- What it is for: a height gauge's scriber can be turned round to carry a test indicator. This part is what the indicator's clamp grips.
- Clamp: 6 mm bore.
- Scriber: its end face is the datum, 9 mm wide and 8.5 mm high, with an M4 × 0.7 hole at the centre, threaded 7.5 mm deep.
- Room: with the scriber in its normal position, the gauge's base is 15.5 mm from that face. The jaw above is 4.25 mm from the hole's axis.
- Load: the indicator's weight and light handling. It must not work loose as the clamp is swivelled.
- Oily hands. 3,000 a year.

The clamp fixes the diameter at 6 mm, which also passes under the jaw with 1.25 mm to spare. The length is a balance between grip and room: 11.5 mm gives the clamp a good hold and stays 4 mm clear of the base.

An M4 spigot 6 mm long screws into the scriber, inside the 7.5 mm of thread. The stem's larger diameter forms a shoulder that seats on the scriber's end face, and thread lock keeps it from turning with the clamp. A relief 1.5 mm long behind the thread lets the shoulder seat fully.

It is a plain round part, so it is turned and threaded from free-cutting bar. Both edges of the stem are chamfered 0.3 mm so that the clamp slips on. The finish is blackening, which hardly changes the 6 mm size.

The model, in CadQuery:

```python
"""Indicator stem."""

import cadquery as cq

M2, M2_5, M3, M4 = 2, 2.5, 3, 4
PITCH = {M2: 0.4, M2_5: 0.45, M3: 0.5, M4: 0.7}  # ISO 261 coarse
EDGE = 0.3
RELIEF_D, RELIEF_W, THREAD_LEAD = {M2_5: 1.8, M4: 3.1}, 1.5, 0.7  # the lead in pitches
STEM_D, STEM_L = 6, 11.5
STEM_IN = 6


def spigot(d, length, top=0, pitch=None):
    """A threaded shank down from z = top, with its lead and relief."""
    lead = THREAD_LEAD * (pitch or PITCH[d])
    return [(d / 2 - lead, top - length), (d / 2, top - length + lead), (d / 2, top - RELIEF_W),
            (RELIEF_D[d] / 2, top - RELIEF_W), (RELIEF_D[d] / 2, top)]


def drum(d, height, edge):
    """A cylinder up from z = 0 with both edges chamfered."""
    return [(d / 2 - edge, 0), (d / 2, edge), (d / 2, height - edge), (d / 2 - edge, height)]


profile = spigot(M4, STEM_IN) + drum(STEM_D, STEM_L, EDGE)

result = (
    cq.Workplane("XZ")
    .polyline([(0, profile[0][1]), *profile, (0, profile[-1][1])])
    .close()
    .revolve(360, (0, 0, 0), (0, 1, 0))
)
```
